This plate is the floor of a drone's hub (150 a year, outdoors): it ties the arm seats together, and a box with 7 kg of payload and tether hangs under it, its flanges flat on the underside. From the hub's centre, in mm, M3 screws come at (±105, ±19), (±140, ±19), (±178, ±19), (±55, ±32), (±72, ±42), (±82.5, ±95), (±28, ±101), (±44, ±153), (±16, ±177), (±25, -128), and on the four arms at ±60° and ±120° at 132 and 160 out, ±15 across; M4 screws at 105 on the x axis and 132 on those arms; 4.2 mm nuts at (0, ±158) and (±102, ±88). A 38 × 20 socket passes at (0, -128), power leads at (0, 128), fingers reach plugs 94 out on the four arms, and a cover, open 49 wide at the side arms, stands at x ±134, y ±190, but draws in to x ±115 beside those openings, and its corners are cut off along |x| + |y| = 243.

The plate is flat and full of holes, so I rout it from 3 mm phenolic laminate, which needs no tool and doesn't short a stray lead.

The outline follows the screws. It reaches 184 mm fore and aft and 108 to the sides, inside the cover, with a 46 mm wide tongue out to 183 under each side arm.

The seat, board and tray screws come from below. Some lie where the box's flanges bear, so all 28 are countersunk. A 6.9 mm sink at 90 degrees goes 1.75 mm deep and leaves 1.25 mm under the head.

Four slanted windows of 44 × 30 let fingers reach the arm plugs. The leads get 64 × 30, and the socket 39 × 21, which is 0.5 mm clear all round. A further window of 64 × 96 opens the middle. Inner corners are rounded by 3 to 12 mm, so a cutter can follow them.

CAD program (CadQuery, mm):

```python
"""Lower plate. Fingers reach the corner arms' plugs through the four slanted windows."""

import math
import cadquery as cq

ARMS = range(6)  # arm 0 points along +x; even arms carry a standing motor, odd arms a hanging one
SIDE_ARMS, CORNER_ARMS = (0, 3), (1, 2, 4, 5)
M3_CLEAR = 3.4
M4_CLEAR = 4.5
M3_SINK = 6.9
LOWER_T = 3
SIDE_SEAT_END, SIDE_SEAT_W, SIDE_SCREW_Y = 183, 46, 19
CORNER_SEAT_END = 165
CORNER_SCREW_Y = 15
BULKHEAD = 10
LEG_SCREW_X = (140, 178)
PLATE_WAIST = 108
PLATE_DIAGONAL = 234
LOWER_REACH = 184
PLATE_CORNER_R = 4
BOX_POSTS, CONVERTER_POSTS, BOARD_POSTS, TRAY_POSTS = (165, 190), (56, 202), (110, 64), (144, 84)  # pitches in x and y
BRACKET_SCREWS = (32, 354)
END_POSTS = (88, 306)
LOWER_WINDOW, PLUG_WINDOW, PLUG_WINDOW_AT = (64, 96, 12), (44, 30, 8), 94
LEAD_WINDOW = (64, 30, 8)
LEAD_WINDOW_Y = 128
CORNER_SHIFT = 27
SOCKET_START = 100
LOCK_X = SOCKET_START + BULKHEAD / 2
CANOPY_NOSE = 191
CANOPY_LOBE = 135
CLINCH_HOLE = 4.2
STAY_SCREW = 33
STAY_Y = 88
MAIN_SOCKET = (38, 20)
MAIN_SCREW_X = 25


def sin(degrees):
    return math.sin(math.radians(degrees))


def cos(degrees):
    return math.cos(math.radians(degrees))


def four(pitch):
    """The corners of a centred rectangle."""
    return [(sx * pitch[0] / 2, sy * pitch[1] / 2) for sy in (-1, 1) for sx in (-1, 1)]


def on_arm(k, x, y=0):
    """A point beside arm k, in the hub's plan."""
    return x * cos(60 * k) - y * sin(60 * k), x * sin(60 * k) + y * cos(60 * k)


def whole(quarter):
    """An outline that is symmetric about both axes, from its first quadrant."""
    half = quarter + [(-x, y) for x, y in reversed(quarter)]
    return half + [(-x, -y) for x, y in half]


SIDE_SEAT_SCREWS = [(LOCK_X, y) for y in (-SIDE_SCREW_Y, SIDE_SCREW_Y)]
LEG_SCREWS = [(x, y) for x in LEG_SCREW_X for y in (-SIDE_SCREW_Y, SIDE_SCREW_Y)]
CORNER_SEAT_SCREWS = [(x, y) for x in (LOCK_X + CORNER_SHIFT, CORNER_SEAT_END - BULKHEAD / 2) for y in (-CORNER_SCREW_Y, CORNER_SCREW_Y)]
SEAT_SCREWS = [on_arm(k, *p) for k in ARMS for p in (SIDE_SEAT_SCREWS if k in SIDE_ARMS else CORNER_SEAT_SCREWS)]
LONG_SCREWS = [on_arm(k, *p) for k in SIDE_ARMS for p in LEG_SCREWS]
SHIFT = [0 if k in SIDE_ARMS else CORNER_SHIFT for k in ARMS]
LOCK_SCREWS = [on_arm(k, LOCK_X + SHIFT[k]) for k in ARMS]
HUB_POSTS = four(BOX_POSTS) + four(CONVERTER_POSTS) + four(END_POSTS)
MAIN_SCREWS = [(x, -LEAD_WINDOW_Y) for x in (-MAIN_SCREW_X, MAIN_SCREW_X)]
SUNK_SCREWS = SEAT_SCREWS + four(BOARD_POSTS) + four(TRAY_POSTS)
SKIRT_SCREWS = [(0, side * (CANOPY_NOSE - STAY_SCREW)) for side in (-1, 1)] + four((2 * (CANOPY_LOBE - STAY_SCREW), 2 * STAY_Y))


def window(size, at=(0, 0), angle=0):
    """A round-cornered block to cut a window with; size is length, width and corner radius."""
    length, width, radius = size
    return (
        cq.Workplane("XY")
        .transformed(offset=(*at, 0), rotate=(0, 0, angle))
        .rect(length, width)
        .extrude(LOWER_T)
        .edges("|Z")
        .fillet(radius)
    )


plate = (
    cq.Workplane("XY")
    .polyline(whole([(SIDE_SEAT_END, SIDE_SEAT_W / 2), (PLATE_WAIST, SIDE_SEAT_W / 2), (PLATE_WAIST, PLATE_DIAGONAL - PLATE_WAIST),
                     (PLATE_DIAGONAL - LOWER_REACH, LOWER_REACH)]))
    .close()
    .extrude(LOWER_T)
    .edges("|Z and (not <X) and (not >X)")
    .fillet(PLATE_CORNER_R)
    .cut(window(LEAD_WINDOW, (0, LEAD_WINDOW_Y)))
    .cut(window((MAIN_SOCKET[0] + 1, MAIN_SOCKET[1] + 1, 3), (0, -LEAD_WINDOW_Y)))
    .cut(window(LOWER_WINDOW))
)
for k in CORNER_ARMS:
    plate = plate.cut(window(PLUG_WINDOW, on_arm(k, PLUG_WINDOW_AT), 60 * k))

result = (
    plate.faces(">Z").workplane(origin=(0, 0, 0))
    .pushPoints(LONG_SCREWS + HUB_POSTS + MAIN_SCREWS + four(BRACKET_SCREWS))
    .hole(M3_CLEAR)
    .faces(">Z").workplane(origin=(0, 0, 0))
    .pushPoints(SKIRT_SCREWS)
    .hole(CLINCH_HOLE)
    .faces(">Z").workplane(origin=(0, 0, 0))
    .pushPoints(LOCK_SCREWS)
    .hole(M4_CLEAR)
    .faces("<Z").workplane(origin=(0, 0, 0))
    .pushPoints(SUNK_SCREWS)
    .cskHole(M3_CLEAR, M3_SINK, 90)
)
```
